The front of a drone's wing is bolted down to this board, which spans the open top of the fuselage, about 151 mm wide inside. The datum is the centre line at the two M6 wing bolts, which stand 42 mm to each side. Parachute lines are tied to the same bolts and may pull each one up with 1.25 kN. A cross frame, 6 mm thick, supports the board from 27 to 33 mm ahead. A cover's M4 screws come down 51 mm ahead, 48 mm to each side. Sockets sit in the board: 22 × 10 mm at 7 mm ahead on the centre, and at 51 mm ahead one of 16 × 9 mm, 22 mm left, and two of 11 × 7 mm, 4 and 24 mm right. The fuel tank's 30 mm neck reaches, with its pipes, to 13 mm behind the bolts and must lift out past the board. 40 a year.

The bolts' upward pull decides the thickness. I take two layers of 9 mm birch plywood, cut by laser, glued together and varnished against fuel. The upper layer is the whole board. Its holes for the bolts are 9 mm wide, for M6 screw-in inserts put in from below with a 14 mm flange. To tear out, a flange must shear π × 14 × 9 = 396 mm² of wood, so 1.25 kN makes 3.2 MPa.

Bending is worse, and one layer would be too weak for it. With both bolts pulling, 33.5 mm from the sides, the board bears 1250 × 33.5 = 42 N m. In the middle, notch and sockets leave 60 mm of its 84 mm, so the stress in a single layer would be 6 × 42 000 / (60 × 9²) = 52 MPa, where 9 mm birch plywood bears about 45 MPa with its face grain across the fuselage. The cross frame's bar under the board is only 6 × 12 mm, too slender to count on. So the second layer is glued to the underside: 120 mm wide, from the rear edge to 26 mm ahead of the bolts, 1 mm short of the cross frame, with the same notch and socket opening, and 16 mm holes round the inserts' flanges. In the middle 26 mm of it is left, which raises the section modulus from 810 to 1700 mm³. With the face grain of both layers across the fuselage, the stress falls to 42 000 / 1700 = 25 MPa. Where the second layer ends, 15.5 mm from the sides, the bending is down to 19 N m, and the upper layer bears it alone with 17 MPa.

The board is 84 mm long, from 17 mm behind the bolts to 67 mm ahead. That is enough to hold wing, cover and all four sockets on one piece, which keeps them in line with each other.

Two slots 34 mm from the centre take tenons of the cross frame, close ahead of the bolts, so the frame shares their pull. The curved sides follow the fuselage and are bonded along their whole length.

A notch in the rear edge, 40 mm wide and 7 mm deep, lets the tank's neck pass with 3 mm to spare.

CAD program (FreeCAD, mm):

```python
"""Front wing plate. x points right and y forward; the datum, the line of the two wing bolts, lies at y = 345, and the upper layer's underside at z = 0. Heights in the hull's lines, such as SEAT, count from the propeller's axis."""

import FreeCAD as App
import Part
from FreeCAD import Vector

HULL_ROWS = [  # y, half width, bottom, top
    (-996, 2, -21, -17), (-985, 9, -27, -13), (-950, 18, -36, -7), (-875, 27, -46, 0), (-800, 33, -54, 7), (-625, 43, -73, 17), (-415, 55, -93, 25), (-235, 65, -110, 32), (-50, 74, -127, 38),
    (100, 78, -134, 46), (230, 80, -134, 61), (370, 80, -134, 65), (500, 78, -122, 66), (615, 73, -98, 64), (680, 66, -81, 60), (694, 63, -75, 57), (702, 55, -64, 50)]
SHELL_WALL = 2.25
BOND = 0.1
FIT = 0.06
SILL = 2
SEAT = SILL + 0.2
PLY = 6
THICK_PLY = 9
TENON = 20
FRONT_FORMER = 378
FRONT_PLATE = (328, 412)
WING_BOLT_X = 42
WING_BOLTS = (30, 345)
COVER_SCREWS = [(s * x, y) for x, y in ((48, 396), (45, 620)) for s in (1, -1)]
WING_JACK = ((19, 7), [(0, 352)])  # size, spots
FLIGHT_JACK = ((13, 6), [(-22, 396)])
SMALL_JACK = ((8, 4), [(4, 396), (24, 396)])
JACK_WALL = 1.5
SECOND_LAYER = (120, FRONT_FORMER - PLY - 1)  # its width, and its front edge just short of the cross frame
FLANGE_HOLE = 16  # in the second layer, round the flanges of the wing bolts' inserts


def pierced(face, thickness, windows=(), holes=()):
    """A flat piece with windows (u, v, width, height, radius) and holes (u, v, diameter)."""
    cutters = []
    for u, v, width, height, r in windows:
        window = Part.makeBox(width, height, thickness, Vector(u - width / 2, v - height / 2, 0))
        if r:
            window = window.makeFillet(r, [e for e in window.Edges if e.BoundBox.ZLength > thickness / 2])
        cutters.append(window)
    for u, v, d in holes:
        cutters.append(Part.makeCylinder(d / 2, thickness, Vector(u, v, 0)))
    return face.extrude(Vector(0, 0, thickness)).cut(cutters)


INSERTS = {4: (8, 10, 6.5), 6: (11, 14, 9)}  # over the wood thread, flange, pilot hole


def hull_row(y):
    """Half width, bottom and top at y, on curves through the rows that never overshoot them."""
    ys = [row[0] for row in HULL_ROWS]
    k = min(max(sum(at <= y for at in ys) - 1, 0), len(ys) - 2)
    h, t = ys[k + 1] - ys[k], (y - ys[k]) / (ys[k + 1] - ys[k])
    sizes = []
    for i in (1, 2, 3):
        rates = [(b[i] - a[i]) / (b[0] - a[0]) for a, b in zip(HULL_ROWS, HULL_ROWS[1:])]
        slopes = [rates[0], *(2 * p * q / (p + q) if p * q > 0 else 0 for p, q in zip(rates, rates[1:])), rates[-1]]
        sizes.append((1 + 2 * t) * (1 - t) ** 2 * HULL_ROWS[k][i] + t * t * (3 - 2 * t) * HULL_ROWS[k + 1][i] + h * t * (1 - t) * ((1 - t) * slopes[k] - t * slopes[k + 1]))
    return sizes


def hull_curves(row, inset):
    """Control points (x, z) of the round back and the square belly on the right side."""
    w, low, top = row
    mid = 0.42 * low + 0.58 * top
    side, even = w - inset, 0.55 * inset  # keeps the wall even round the corners
    back = [(0, top - inset), (0.6 * w - even, top - inset), (side, mid + 0.6 * (top - mid) - even), (side, mid)]
    return [back, [(side, mid), (side, mid + 0.85 * (low - mid) + even), (0.85 * w - even, low + inset), (0, low + inset)]]


def stations(start, end, step=30):
    count = max(round((end - start) / step), 3)
    return [start + (end - start) * k / count for k in range(count + 1)]


def curve_from(points, u):
    """Control points of a Bezier curve from u on."""
    points, rest = [Vector(*p) for p in points], []
    while points:
        rest.append(points[-1])
        points = [a + (b - a) * u for a, b in zip(points, points[1:])]
    return rest[::-1]


def hull_width(y, z, inset=0.0):
    back, belly = hull_curves(hull_row(y), inset)
    curve, low, high = back if z > back[-1][1] else belly, 0, 1
    for _ in range(24):
        u = (low + high) / 2
        low, high = (u, high) if curve_from(curve, u)[0].y > z else (low, u)
    return curve_from(curve, low)[0].x


TENON_X = {"floor": (-26, 26), "nose": (-24, 24), "chute": (0,), "latch": (-18, 18), "plate": (-34, 34), "shelf": (-40, 40), "tail": (0,)}


def mortises(kind, at, thickness):
    """Slots for the tenons of a board whose upper or front face lies at this place."""
    return [(x, at - thickness / 2, TENON + 0.2, thickness + 0.4, 0) for x in TENON_X[kind]]


def jack_windows(*jacks):
    return [(*at, *(side + 2 * (JACK_WALL + BOND) for side in size), 0) for size, spots in jacks for at in spots]


def plate_face(span, z, play=FIT):
    """A board in plan that reaches from side to side at the height z."""
    edge = [(min(hull_width(y, z - k, SHELL_WALL + play) for k in (SEAT - SILL, THICK_PLY)), y) for y in stations(*span, 12)]
    sides = []
    for s in (1, -1):
        curve = Part.BSplineCurve()
        curve.interpolate([Vector(s * x, y, 0) for x, y in edge])
        sides.append(curve.toShape())
    ends = [Part.LineSegment(Vector(-x, y, 0), Vector(x, y, 0)).toShape() for x, y in (edge[0], edge[-1])]
    return Part.Face(Part.Wire([ends[0], sides[0], ends[1], sides[1]]))


holes = [*[(s * WING_BOLT_X, WING_BOLTS[1], INSERTS[6][-1]) for s in (1, -1)], *[(x, y, INSERTS[4][-1]) for x, y in COVER_SCREWS[:2]]]
windows = [(0, FRONT_PLATE[0], 40, 14, 5), *jack_windows(WING_JACK, FLIGHT_JACK, SMALL_JACK), *mortises("plate", FRONT_FORMER, PLY)]  # the first lets the tank's nipples past

# The second layer, glued underneath, stiffens the board against the bolts' pull; it shares the notch and the wing socket's opening
width, front = SECOND_LAYER
layer = Part.makePlane(width, front - FRONT_PLATE[0], Vector(-width / 2, FRONT_PLATE[0], 0))

upper = pierced(plate_face(FRONT_PLATE, SEAT), THICK_PLY, windows, holes)
lower = pierced(layer, THICK_PLY, windows[:2], [(x, y, FLANGE_HOLE) for x, y, _ in holes[:2]]).translated(Vector(0, 0, -THICK_PLY))

result = upper.fuse(lower).removeSplitter()
Part.show(result)
```
